This is the wheel body of a small classroom robot, between a gearmotor's shaft and a rubber tyre. Take the gearbox face as z 0, with the shaft pointing to +z.

- Shaft: steel, 2.95 to 3.00 mm across, 2.5 mm over its flat, ending at z 9.3. The flat starts at z 0.9. A bush 3.9 mm across stands out to z 0.6 and must not be touched.
- Tyre: 34 mm outside, 6.5 mm wide, from z 2.8 to 9.3. Its free bore is 26.5 mm, with a groove 0.5 mm deep and 2 mm wide at the bottom, in the middle.

The motor stalls at 47 mN m. A child pressing on the robot puts 47 N on the tyre. Nothing outside the wheel keeps it on, and the shaft end can't be drilled or threaded. 40,000 a year.

Only the shaft can hold this wheel, so the bore must grip every shaft from 2.95 to 3.00 mm. I make it 2.91 ± 0.035 mm, which is 0.005 to 0.125 mm tight. A solid boss could split at the tight end, so a 1 mm slit opens it into one of the three windows and lets it spring. The loose end grips little and needs a pull test.

A D-shaped bore carries the torque. The lead-in leaves about 7.7 mm of flat, 2.1 mm wide, and stall presses its edge with roughly 16 MPa, which ABS bears. An inner boss lengthens the bore and stops 0.5 mm from the bush.

The rim is 27.2 mm, so the tyre stretches by 0.7 mm, and a 0.5 mm ridge fills its groove. The three windows and blind holes at the spokes' ends keep the moulding from having thick lumps.

The model, in build123d:

```python
"""Wheel hub. Here z = 0 is the rim's inner face, 2.8 mm out from the gearbox face; +z points outward."""

import functools
import math
from build123d import *

UP = (Align.CENTER, Align.CENTER, Align.MIN)
DRAFT = 0.6
WHEEL_W = 6.5
RIM_D = 27.2
RIDGE_H = 0.5  # keeps the tyre on
RIDGE_W = 2
SPOKE_WINDOW = (4.2, 10.7, 92)  # inner radius, outer radius, degrees
HUB_BOSS_D = 7.5
HUB_BOSS_H = 1.7
HUB_SLIT = 1  # wide enough for a blade of mould steel
HUB_PRESS = 0.09  # the bore is so much under the largest shaft, and the slit lets the boss spring
SHAFT_D = 3
SHAFT_FLAT = 2.5


@functools.cache
def slab(width, length, z0, z1, draft=DRAFT):
    """A drafted block, width by length at z0, that narrows toward z1."""
    with BuildPart() as block:
        with BuildSketch(Plane((0, 0, z0), x_dir=(1, 0, 0), z_dir=(0, 0, z1 - z0))):
            Rectangle(width, length)
        extrude(amount=abs(z1 - z0), taper=draft)
    return block.part


def spoke_windows():
    inner, outer, span = SPOKE_WINDOW
    far = (2 * outer * math.cos(math.radians(span / 2)), 2 * outer * math.sin(math.radians(span / 2)))
    with BuildSketch() as window:
        Circle(outer)
        Circle(inner, mode=Mode.SUBTRACT)
        Polygon((0, 0), (far[0], -far[1]), far, align=None, mode=Mode.INTERSECT)
        fillet(window.vertices().group_by(Axis.X)[-1].filter_by(lambda v: abs(v.Y) > 1) or window.vertices().group_by(Axis.X)[-2], 2.2)
        fillet(window.vertices().group_by(Axis.X)[0], 1)
    with BuildSketch() as windows:
        with PolarLocations(0, 3):
            add(window.sketch)
    return windows.sketch


def rim_section(radius):
    """The rim's face with its ridge, from the inner side to the outer."""
    a, b = (WHEEL_W - RIDGE_W) / 2, (WHEEL_W + RIDGE_W) / 2
    return [(radius, 0), (radius, a - RIDGE_H), (radius + RIDGE_H, a), (radius + RIDGE_H, b), (radius, b + RIDGE_H), (radius, WHEEL_W)]


bore = (SHAFT_D - HUB_PRESS) / 2
with BuildPart() as hub:
    with BuildSketch(Plane.XZ):
        Polygon((0, -HUB_BOSS_H), (HUB_BOSS_D / 2 - 0.4, -HUB_BOSS_H), (HUB_BOSS_D / 2, 0.4 - HUB_BOSS_H), (HUB_BOSS_D / 2, 0), *rim_section(RIM_D / 2), (0, WHEEL_W), align=None)
    revolve(axis=Axis.Z)
    with BuildSketch(Plane.XY.offset(WHEEL_W / 2)):
        add(spoke_windows())
    extrude(amount=WHEEL_W / 2, both=True, taper=-1, mode=Mode.SUBTRACT)
    # D bore for the N20 shaft, slit so that it grips
    with BuildSketch(Plane.XY.offset(-HUB_BOSS_H)):
        Circle(bore)
        with Locations((SHAFT_D / 2 - SHAFT_FLAT, 0)):
            Rectangle(SHAFT_D, SHAFT_D, align=(Align.MAX, Align.CENTER), mode=Mode.SUBTRACT)
    extrude(amount=WHEEL_W + HUB_BOSS_H, mode=Mode.SUBTRACT)
    with Locations((SPOKE_WINDOW[0] / 2 + 0.5, 0, 0)):
        add(slab(SPOKE_WINDOW[0], HUB_SLIT, -HUB_BOSS_H - 0.1, WHEEL_W + 0.1), mode=Mode.SUBTRACT)
    with Locations((0, 0, -HUB_BOSS_H)):
        Cone(bore + 0.3, bore - 0.6, 0.9, align=UP, mode=Mode.SUBTRACT)
    # the spokes' ends are cored from the inner side
    with PolarLocations(SPOKE_WINDOW[1] - 0.5, 3, start_angle=60):
        Cone(1.4, 1.3, WHEEL_W - 2, align=UP, mode=Mode.SUBTRACT)

result = hub.part
```
